- Carries the video antenna at a drone's tail. The antenna is 160 mm long, weighs 14 g and gets knocked in crashes.
- Datum: the deck, midway between two standoffs 6 across at x = ±10. The holder goes on from above before the roof plate does.
- The roof, 35 mm up, ends 11 mm behind the standoffs. The antenna must rise behind it.
- Two battery leads, each 4.2 across, come from the front 19 mm up and rise side by side between the standoffs. The holder must leave them room.
- Antenna jack: a body 8 mm cubed below its seat, with a stub 3.6 across and 9 long from its centre, pointing forward 4.5 below the seat. Its 6.35 mm thread rises 10 mm.
- On the thread go a nut, 2 high and 8 across flats, and the antenna's plug, which needs 5 mm.
- The jack must not turn as the antenna is screwed on.
- 50,000 a year, outdoors.

A long antenna on a stiff mount would snap or tear out its jack, so the holder is TPU and bends. It needs no screws: two sleeves, 22 high, push over the standoffs. Their bores taper with the mould's draft to 5.7 at the top, which grips the 6 mm posts. The sleeves are only 10 across, so 10 mm stays free between them for the two battery leads, which take 8.4. Between the sleeves the shelf starts 8 mm behind the standoffs, clear of the leads.

The jack stands 18 mm behind the standoffs, so the nut's corners stay more than 2 mm behind the end of the roof. Its shelf is 3 thick. That is all the thread allows: 10, less 2 for the nut and 5 for the plug.

A soft shelf alone would sag and let the jack spin. Under it a square pocket, 8 wide with walls of 2.5, keys the body, and a channel lets the stub out forward. Two webs, 2.5 thick and 9 deep, tie the pocket to the sleeves. All of it draws straight up and down from a simple mould.

CAD program (CadQuery, mm):

```python
"""Antenna holder."""

import math
import cadquery as cq

POST_D = 6
TAIL_POST = (10, 102)
DRAFT = 0.7
JACK_W = 8
JACK_STUB_D = 3.6
JACK_STUB_L = 9
WEB_T = 2.5
WEB_H = 9
HOLDER_H = 22
HOLDER_T = 3
HOLDER_SLEEVE = POST_D + 4
JACK_Y = 120
SMA_D = 6.35


def pair(x, y):
    return [(x, y), (-x, y)]


def flip_x(corners):
    return [(-x, y) for x, y in reversed(corners)]


x, jack, r = TAIL_POST[0], JACK_Y - TAIL_POST[1], HOLDER_SLEEVE / 2
shelf = [(4, 8), (x - r + 1, 0), (x + r - 0.5, 0), (7.5, jack + 7.5)]
under, cage = HOLDER_H - HOLDER_T, JACK_W / 2 + WEB_T
widen = HOLDER_H * math.tan(math.radians(DRAFT))
flare = WEB_H * math.tan(math.radians(DRAFT))

holder = (
    cq.Workplane("XY", origin=(0, 0, under))
    .polyline(shelf + flip_x(shelf))
    .close()
    .extrude(HOLDER_T)
    .edges("|Z and >Y")
    .fillet(3)
    .edges("|Z")
    .edges(cq.selectors.BoxSelector((-5, 7, 0), (5, 9, HOLDER_H)))
    .fillet(2)
)

housing = (
    cq.Workplane("XY", origin=(0, jack + (cage - JACK_STUB_L) / 2, under))
    .placeSketch(cq.Sketch().rect(2 * cage, cage + JACK_STUB_L).vertices().fillet(WEB_T))
    .extrude(-WEB_H, taper=DRAFT)
)
holder = holder.union(housing)

run = cq.Vector(cage - 2 - x, jack - 6, 0)
web = (
    cq.Workplane("XY", origin=(x + run.x / 2, run.y / 2, under))
    .transformed(rotate=(0, 0, math.degrees(math.atan2(run.y, run.x))))
    .rect(run.Length, WEB_T)
    .extrude(-WEB_H, taper=DRAFT)
)
holder = holder.union(web).union(web.mirror("YZ"))

for width, length, middle in (
    (JACK_W, JACK_W, jack),
    (JACK_STUB_D, JACK_STUB_L + 1, jack - (JACK_STUB_L + 1) / 2),
):
    # drawn at the open, wider end
    pocket = (
        cq.Workplane("XY", origin=(0, middle, under - WEB_H))
        .rect(width + 2 * flare, length + 2 * flare)
        .extrude(WEB_H, taper=DRAFT)
    )
    holder = holder.cut(pocket)

posts = cq.Workplane("XY").pushPoints(pair(x, 0))
sleeves = posts.eachpoint(cq.Solid.makeCone(r - widen, r, HOLDER_H))
bores = posts.eachpoint(
    cq.Solid.makeCone(POST_D / 2 - 0.15 + widen, POST_D / 2 - 0.15, HOLDER_H)
)  # grips the standoff at its top
holder = holder.union(sleeves).cut(bores)

holder = holder.cut(
    cq.Workplane("XY", origin=(0, jack, 0)).circle(SMA_D / 2 + 0.1).extrude(HOLDER_H + 1)
)

result = holder
```
